The front half of a toy-sized robot's head encloses the neck servo, and together with a rear half it turns with that servo. From the shaft's axis and the servo's lower lid, the case reaches 10 mm forward, is 20 wide and 38 high, and carries a 20 mm output disc down to 5.5 mm below the lid; a foam pad 12 x 10 x 2 mm sits on the middle of its front. The rear half meets this one in a plane 11 mm behind the axis, with two 2.2 x 9.5 mm tapping screws coming forward through 2 mm of its wall at 14.3 mm to each side and 18 up, while a helmet with an inside 38 mm wide, its front 15.6 mm ahead of the axis, covers everything but a band from 25 to 36 mm up and the part below 12 mm, where a face should show. Yearly need: 500, for dry rooms.

Curved skin, bosses and ribs in one piece, 500 times a year, suit injection moulding in ABS. The half opens straight to the rear, so the mould parts fore and aft without slides.

The skin is 1.5 mm thick, on the slanting cheeks 1.3 to 1.4, and lies 0.3 mm inside the helmet, toward the helmet's rim nearly 0.5, except in the dome. On the dome's flanks the gap narrows to about 0.1 mm. At the forehead the outer form and the room inside it each draw in by their own measure, 4.4 and 5.4 mm, which gives about 1.4 mm of skin and 0.2 mm of gap there. With the helmet's 4 mm for both, the skin would thin to 1.2 mm at a height of 40 mm and to 0.7 mm at 47 mm, and at 48 mm its outside would overlap the helmet by 0.06 mm. Two upright ribs behind the face squeeze the foam pad to 1.4 mm and so press the servo back into the rear half. Two more under the roof stop 0.1 to 0.2 mm above its upper lid. The floor has an opening 20.6 mm wide for the output disc.

The screw bosses are 4.6 mm across with pilots 8.5 mm deep; 7.5 mm of each screw enters. Ahead of the pilot a 2.4 mm core from outside hollows the boss, which avoids a thick lump and a sink mark. The helmet's cheeks hide these holes.

Eye, mouth and four grille slots are recessed about 0.5 mm in the two visible zones, leaving about 1 mm of skin.

The part in CadQuery (millimetres):

```python
"""Face shell."""

from math import cos, hypot, radians, sin, tan
import cadquery as cq

SERVO_W = 20
SERVO_HALF = 19
SERVO_NOSE = 10
FOAM_SQUEEZED = 1.4
HEAD_FRONT, HEAD_NOSE, HEAD_CHEEK, HEAD_SIDE, HEAD_SEAM, HEAD_BACK, HEAD_CORNER = -17.6, 8, (19.8, -8.5), 21, 11, 39, 11
DOME_Z, CROWN_Z, DOME_SIDE, DOME_BACK = 27, 51.5, 12.5, 17
FACE_DOME_FRONT, ROOM_DOME_FRONT = 4.4, 5.4  # these keep the forehead's gap and skin
HELMET_WALL = 2
SHELL_WALL = 1.5
HELMET_PLAY = 0.3
DRAFT = 1
VISOR_Z = 30.5
CHIN_Z, CHIN_RISE, MOUTH, MOUTH_Z, EYE_D = -5.5, 13, (10, 5), 4, 5
GRILLE_SLOTS, GRILLE_SLOT, GRILLE_PITCH, GRILLE_Z = 4, (1.3, 2.5), 2.6, 8.8
HEAD_SCREWS = (14.3, 18)
BOSS_D = 4.6
PILOT_D = 1.8
PILOT_L = 8.5
HEAD_RIB_T = 1.1
HEAD_RIB_X = 7.5


def both_sides(half):
    """A whole outline from its right half, given from the bottom up."""
    return half + [(-x, y) for x, y in half[::-1] if x]


def trim(form, origin, normal):
    """What is left of a form behind a plane."""
    beyond = cq.Workplane(cq.Plane(origin, normal=normal)).rect(200, 200).extrude(100)
    return form.cut(beyond.val())


def head_form(inset, dome_front):
    """What lies inset within the head's outer shape: a faceted face, a round nape and a dome.
    Sides and ends fall away from the moulds' partings."""
    slope, rise = tan(radians(DRAFT)), CROWN_Z + 0.5 - DOME_Z - inset
    levels = [(z, 0) for z in range(DOME_Z - 36, DOME_Z, 9)] + [(DOME_Z + rise * sin(radians(a)), a) for a in range(0, 85, 14)]
    sections = []
    for z, a in levels:
        shrink = lambda depth: depth - (depth - inset) * cos(radians(a))
        narrow, front, back = shrink(DOME_SIDE), HEAD_FRONT + shrink(dome_front), HEAD_BACK - shrink(DOME_BACK)
        side, corner = HEAD_SIDE - narrow, HEAD_CORNER - 0.55 * narrow
        nose = HEAD_NOSE - 0.25 * narrow
        half = [(0, front - nose * slope), (nose, front), (HEAD_CHEEK[0] - narrow, HEAD_CHEEK[1] + 0.35 * inset - 0.1 * (narrow - inset)),
                (side, HEAD_SEAM), (side - (back - HEAD_SEAM) * slope, back), (0, back + side * slope)]
        section = cq.Face.makeFromWires(cq.Wire.makePolygon([cq.Vector(x, y, z) for x, y in both_sides(half)], close=True))
        nape = [v for v in section.Vertices() if hypot(abs(v.X) - half[4][0], v.Y - half[4][1]) < 0.01]
        sections.append(section.fillet2D(corner, nape).outerWire())
    form = cq.Solid.makeLoft(sections)
    for x in (-1, 1):
        form = trim(form, (0, HEAD_SEAM, CROWN_Z - inset), (x * 1.5 * slope, -slope, 1))
    return form


def pin(x, z, start, end, diameter, grow=1):
    """A drafted round along y, of that diameter at start."""
    length = abs(end - start)
    return cq.Solid.makeCone(diameter / 2, diameter / 2 + grow * length * tan(radians(0.6 * DRAFT)), length,
                             cq.Vector(x, start, z), cq.Vector(0, 1 if end > start else -1, 0))


def blade(x, z, width, height, start, end):
    """A drafted block along y, of that section at start, growing toward end."""
    more = 2 * abs(end - start) * tan(radians(0.6 * DRAFT))
    return (
        cq.Workplane("XZ", origin=(x, start, z))
        .rect(width, height)
        .workplane(offset=start - end)
        .rect(width + more, height + more)
        .loft(ruled=True)
        .val()
    )


def shell_form(wall):
    """The face's solid, or the room in it: the head's form, closed by a floor that rises to the chin."""
    form = head_form(HELMET_WALL + HELMET_PLAY + wall, ROOM_DOME_FRONT if wall else FACE_DOME_FRONT)
    return trim(form, (0, HEAD_SEAM, CHIN_Z + wall), (0, -tan(radians(CHIN_RISE)), -1))


def servo_ribs(start, end):
    """Two ribs under the roof, which end just above the servo's upper lid."""
    return [blade(s * HEAD_RIB_X, 2 * SERVO_HALF + 10.2, HEAD_RIB_T, 20, start, end) for s in (-1, 1)]


def face_features():
    """What the face's mould adds inside, and cuts from inside and outside."""
    x, z = HEAD_SCREWS
    skin = HEAD_FRONT + HELMET_WALL + HELMET_PLAY
    ribs = servo_ribs(0, HEAD_FRONT) + [blade(s * 4, SERVO_HALF, HEAD_RIB_T, 26, -SERVO_NOSE - FOAM_SQUEEZED, HEAD_FRONT) for s in (-1, 1)]
    bosses = [pin(s * x, z, HEAD_SEAM, HEAD_FRONT, BOSS_D) for s in (-1, 1)] + [blade(s * (x + 3), z, 4, 2, HEAD_SEAM, HEAD_FRONT) for s in (-1, 1)]
    pilots = [pin(s * x, z, HEAD_SEAM + 1, HEAD_SEAM - PILOT_L, PILOT_D + 0.05, -0.9) for s in (-1, 1)]
    throat = [blade(0, -3, SERVO_W + 0.6, 10, -SERVO_NOSE - 0.3, HEAD_SEAM + 1)]
    marks = [blade(0, MOUTH_Z, *MOUTH, skin + 0.5, HEAD_FRONT - 1), pin(0, VISOR_Z, skin + 0.5, HEAD_FRONT - 1, EYE_D)]
    marks += [blade(GRILLE_PITCH * (k - (GRILLE_SLOTS - 1) / 2), GRILLE_Z, *GRILLE_SLOT, skin + 0.5, HEAD_FRONT - 1) for k in range(GRILLE_SLOTS)]
    corings = [pin(s * x, z, HEAD_SEAM - PILOT_L, HEAD_FRONT - 1, 2.4) for s in (-1, 1)]  # under the helmet's cheeks
    return ribs + bosses, pilots + throat, marks + corings


def shell(inside, cut_inside, cut_outside):
    half = cq.Workplane(obj=trim(shell_form(0), (0, HEAD_SEAM, 0), (0, 1, 0)))
    half = half.cut(cq.Workplane(obj=shell_form(SHELL_WALL).cut(*inside)))
    for tool in cut_inside + cut_outside:
        half = half.cut(cq.Workplane(obj=tool))
    return half


result = shell(*face_features())
```
